- Holds the outer rings of two taper roller bearings apart on a gear shaft; each robot has three such shafts.
- Datum: the shoulder at the bottom of a 35 mm bore. The bore's open face is 38.5 mm above it, and a screwed-on keeper closes it there.
- Each outer ring is 35 mm across and 10 mm wide; at the faces turned towards this part it is 27.1 mm across inside.
- To be clamped, the upper ring must stand 0.04 mm past the open face. Bore depth and ring widths vary from piece to piece by more than that.
- A sleeve 20 mm across turns inside.
- The shaft thrusts with up to 2.5 kN either way. Gear oil.
- 4,500 a year.

Length is the one dimension that matters: 38.5 + 0.04 − 2 x 10 = 18.54 mm. No fixed length suits every housing, because depth and ring widths scatter by more than the 0.04 mm. So the spacer is turned with an allowance, and ground at assembly to the length measured for its own bore and rings.

Outside it is 34.9 mm, which slides into the 35 mm bore and still backs the rings' faces, all but the innermost 0.75 mm. The 28 mm bore clears the rings' 27.1 mm opening, so nothing reaches in towards the rollers, and leaves 4 mm round the turning sleeve.

The ring area is π/4 x (34.9² − 28²) = 341 mm², so 2.5 kN of thrust gives 7 MPa. C45 tube is ample and grinds cleanly. Edges have 0.3 mm chamfers, and the part is blackened before grinding.

The model, in build123d:

```python
"""Pinion spacer, at its nominal ground length: the grinding allowance isn't drawn.

Its lower face is at z = 0, which lies 10 mm above the shoulder of the bore.
"""

import math
from collections import namedtuple
from build123d import *

TaperBearing = namedtuple("TaperBearing", "number bore od wide cone cup roller rollers angle lean apex slant")


def polar(radius, angle, centre=(0, 0)):
    return centre[0] + radius * math.cos(math.radians(angle)), centre[1] + radius * math.sin(math.radians(angle))


LEAD_IN = 0.5
PINION_BEARING = TaperBearing(30202, 15, 35, 11.75, 11, 10, 4.7, 14, 13.1, 11, -58, 65)
PINION_SPAN = 42
CUP_NIP = 0.04  # the spacer is ground to suit its bore and cups: the rear cup stands so far proud, and the keeper clamps it
PINION_STACK = PINION_SPAN + CUP_NIP


def direction(at, *xyz):
    return tuple((at * Pos(*xyz)).position - at.position)


def belt(corners):
    """Start, middle and end of the arc at each corner of an outline."""
    normals = [math.degrees(math.atan2(b[1] - a[1], b[0] - a[0]) - math.acos((a[2] - b[2]) / math.dist(a[:2], b[:2])))
               for a, b in zip(corners, [*corners[1:], corners[0]])]
    arcs = []
    for (x, y, r), before, after in zip(corners, [normals[-1], *normals], normals):
        sweep = (after - before) % 360 if r > 0 else -((before - after) % 360)
        arcs.append([polar(r, before + sweep * share, (x, y)) for share in (0, 0.5, 1)])
    return arcs


def outline(corners, plane=Plane.XY):
    with BuildSketch(plane) as sketch:
        if len(corners) == 1:
            with Locations(corners[0][:2]):
                Circle(corners[0][2])
        else:
            arcs = belt(corners)
            with BuildLine():
                for corner, arc, following in zip(corners, arcs, [*arcs[1:], arcs[0]]):
                    if corner[2]:
                        ThreePointArc(*arc)
                    Line(arc[2], following[0])
            make_face()
    return sketch.sketch


def prism(corners, start, end, plane=Plane.XY, mode=Mode.ADD):
    """Extrudes an outline between two heights over a plane."""
    extrude(outline(corners, plane.offset(start)), end - start, dir=plane.z_dir, mode=mode)


def turned(profile, at=Location(), mode=Mode.ADD):
    """Revolves a half section of (radius, height) points about z."""
    revolve(outline([(r, z, 0) for r, z in profile], Plane(at * Plane.XZ.location)), Axis(at.position, direction(at, 0, 0, 1)), mode=mode)


def stepped(outside, inside=(), edge=LEAD_IN):
    """The half section of a round piece from rising steps of (diameter, from, to), with its outer corners chamfered, but for drilled holes."""
    low, high = outside[0][1], outside[-1][2]
    points = [(d / 2, z) for d, *ends in outside for z in ends] + [(d / 2, z) for d, *ends in inside or [(0, low, high)] for z in ends][::-1]
    points = [p for p, q in zip(points, [*points[1:], points[0]]) if p != q]
    section = []
    for a, b, c in zip([points[-1], *points], points, [*points[1:], points[0]]):
        convex = (b[0] - a[0]) * (c[1] - b[1]) > (b[1] - a[1]) * (c[0] - b[0])
        if convex and b[0] and (2 * b[0] > 8 or not inside) and min(math.dist(a, b), math.dist(b, c)) > 2 * edge > 0:
            section += [tuple(u + (v - u) * edge / math.dist(b, far) for u, v in zip(b, far)) for far in (a, c)]
        else:
            section.append(b)
    return section


def bush(bore, od, long, edge=LEAD_IN):
    return stepped([(od, 0, long)], [(bore, 0, long)], edge)


def pilot_hole(cut):
    """Diameter and depth of the drill under a tap or reamer."""
    if cut.kind == "tap":
        return round(cut.size[0] - cut.size[1] + 0.001, 1), cut.depth + 3 * cut.size[1]
    return (round(cut.size - 0.2, 1), cut.depth + 1) if cut.kind == "ream" else (cut.size, cut.depth)


def cut_section(cut):
    """The half section that a round cut takes away."""
    if cut.kind in ("ring", "seal"):
        inner, outer = cut.size[0] / 2, cut.size[1] / 2
        mouth = [(outer, -LEAD_IN), (outer + LEAD_IN, 0)] if cut.kind == "seal" else [(outer, 0)]
        return [(inner, -cut.depth), (outer, -cut.depth), *mouth, (inner, 0)]
    r = (cut.size[0] if cut.kind == "tap" else cut.size) / 2
    if cut.kind == "bore":
        return [(0, -cut.depth), (r, -cut.depth), (r, 0), (0, 0)]
    if cut.kind == "rim":
        return [(r, 0), (r + cut.depth, -cut.depth), (r + cut.depth, 0)]
    if cut.kind == "sink":
        return [(0, -cut.depth), (r, -cut.depth), (r + cut.depth, 0), (r + cut.depth, 1), (0, 1)]
    if cut.kind == "seat":
        return [(0, -cut.depth), (r, -cut.depth), (r, -LEAD_IN), (r + LEAD_IN, 0), (0, 0)]
    drill, deep = pilot_hole(cut)
    step = [] if cut.kind == "drill" else [(drill / 2, -cut.depth), (r, -cut.depth)]
    return [(0, -deep - 0.3 * drill), (drill / 2, -deep), *step, (r, 0), (0, 0)]


def rim_of(skin, plane):
    """The outer edge of the largest face in a plane."""
    level = [face for face in skin.filter_by(GeomType.PLANE) if abs(plane.to_local_coords(face.center()).Z) < 0.001 and face.normal_at().dot(plane.z_dir) > 0.999]
    return max(level, key=lambda face: face.area).outer_wire()


def machine(cuts):
    """Takes faces, pockets, bores, holes and the edges of rims off the piece that is being built."""
    for cut in cuts:
        if cut.kind in ("face", "pocket"):
            prism(cut.where, -cut.depth, 0, cut.plane, Mode.SUBTRACT)
        elif cut.kind == "rim" and not cut.size:
            chamfer(rim_of(faces(), cut.plane).edges(), cut.depth)
        else:
            with BuildPart(mode=Mode.PRIVATE) as tool:
                turned(cut_section(cut))
            with Locations(*[cut.plane.location * Pos(*spot) for spot in cut.where]):
                add(tool.part, mode=Mode.SUBTRACT)


PINION_SPACER = (28, PINION_BEARING.od - 0.1, PINION_STACK - 2 * PINION_BEARING.wide, 0.3)  # bore, outside, length and chamfer
profile = bush(*PINION_SPACER)
cuts = ()

with BuildPart() as piece:
    turned(profile)
    machine(cuts)

result = piece.part
```
